Design the piece that joins a capillary to the end of a packed chromatography column. A cap nut presses it onto the barrel. Distances run outward from the barrel's end face.

1. Barrel: 4.6 mm bore, and a spigot 5.96 mm across that reaches back 0.8 mm to a shoulder. Keep 0.3 mm clear of that shoulder.
2. A screen, 5 x 0.5 mm, lies on the barrel's end. Around it a PTFE ring, 6.05 mm outside, is squeezed to 0.5 mm high and must be shut in outside and behind. It presses at up to 240 MPa.
3. Nut: 7.25 mm bore; pushes with up to 4.4 kN at 10.5 mm, around a 4.83 mm hole.
4. Port: 40 degree cone, 4 mm at its mouth; 1.59 mm capillary, stopped 2.3 to 3.3 mm past the cone.
5. Feed the whole bore at 1 mL/min and 600 bar, with 2 µL of empty room at most. Back the screen.
6. Water, methanol, acetonitrile; no permanent set at 750 bar.
7. Fine drills reach 12 diameters. Quantity: 40,000 a year.

The ring's sideways pressure decides the material: 316L from cold-drawn bar. The cup wall is 0.6 mm thick, and its root sees an estimated 380 MPa, still to be tested.

The cup is 6 mm across and 1 mm deep. With its floor on the screen, its rim stops 0.3 mm short of the barrel's shoulder. The body, 7.2 mm across, is centred by the nut's bore.

From the port end come the cone, a 1.65 mm pilot 2.5 mm deep, and a 0.4 mm hole 4.27 mm long. That hole is 10.7 diameters; 0.35 mm would be 12.2, too deep to drill.

Three crossing grooves, 0.6 mm wide and 0.1 mm deep, spread the flow over 4.6 mm. The lands keep 9.5 mm² behind the screen, so 1,000 N from the bed gives 105 MPa. Hole, grooves and the gap round the capillary hold about 1.4 µL.

Body, cup and hole are turned in one holding, the port from the other end; the grooves are milled last.

The model, in build123d:

```python
"""Adaptor. The cup's floor at the origin, the port up."""

from math import radians, tan
from build123d import *

BED_L = 150
TUBE_D = 8
CUP_D = 6  # the adaptor's cup
SPIGOT_L = 0.8
TUBE_PITCH = 0.75
BETWEEN_HEADS = 137
TUBE_END = BED_L / 2
HEAD_L = 22.5
EDGE = 0.2
HEAD_BORE = TUBE_D - TUBE_PITCH  # tap drill size, which also centres the adaptor
PORT_L = 5
PORT_LEAD = 0.5
CONE_D, CONE_ANGLE, PILOT_D, PILOT_L = 4, 40, 1.65, 2.5
CONE_SLOPE = tan(radians(CONE_ANGLE / 2))
CONE_L = (CONE_D - PILOT_D) / 2 / CONE_SLOPE
SHOULDER_Z = HEAD_L - PORT_LEAD - PORT_L
SCREEN_T = 0.5
ADAPTOR_D = HEAD_BORE - 0.05
CUP_LEAD, TAKE_UP = 0.1, 0.3  # lead-in; gap between the cup's rim and the tube's shoulder
GROOVES, GROOVE_R, GROOVE_DEPTH, GROOVE_L = 3, 0.5, 0.1, 4  # cross the floor and feed the whole bed; the lands back the screen
HOLE_D = 0.4
CUP_L = SCREEN_T + SPIGOT_L - TAKE_UP
ADAPTOR_X = TUBE_END + SCREEN_T
ADAPTOR_L = BETWEEN_HEADS / 2 + SHOULDER_Z - ADAPTOR_X
PILOT_Z = ADAPTOR_L - CONE_L - PILOT_L


def turned(*points):
    """Half section about Z from (diameter, z) corners."""
    with BuildSketch(Plane.XZ) as section:
        with BuildLine():
            Polyline([(d / 2, z) for d, z in points], close=True)
        make_face()
    return section.sketch


with BuildPart() as groove:
    with BuildSketch(Plane.XY.offset(GROOVE_DEPTH - GROOVE_R)):
        SlotCenterToCenter(GROOVE_L, 2 * GROOVE_R)
        split(bisect_by=Plane.XZ)
    revolve(axis=Axis((0, 0, GROOVE_DEPTH - GROOVE_R), (1, 0, 0)))
with BuildPart() as adaptor:
    revolve(turned((HOLE_D, 0), (CUP_D, 0), (CUP_D, 2 * CUP_LEAD - CUP_L), (CUP_D + 2 * CUP_LEAD, -CUP_L),
                   (ADAPTOR_D - 2 * CUP_LEAD, -CUP_L), (ADAPTOR_D, CUP_LEAD - CUP_L), (ADAPTOR_D, ADAPTOR_L - EDGE),
                   (ADAPTOR_D - 2 * EDGE, ADAPTOR_L), (CONE_D, ADAPTOR_L), (PILOT_D, PILOT_Z + PILOT_L), (PILOT_D, PILOT_Z),
                   (HOLE_D, PILOT_Z)), Axis.Z)
    for k in range(GROOVES):
        add(groove.part, rotation=(0, 0, k * 180 / GROOVES), mode=Mode.SUBTRACT)

result = adaptor.part
```
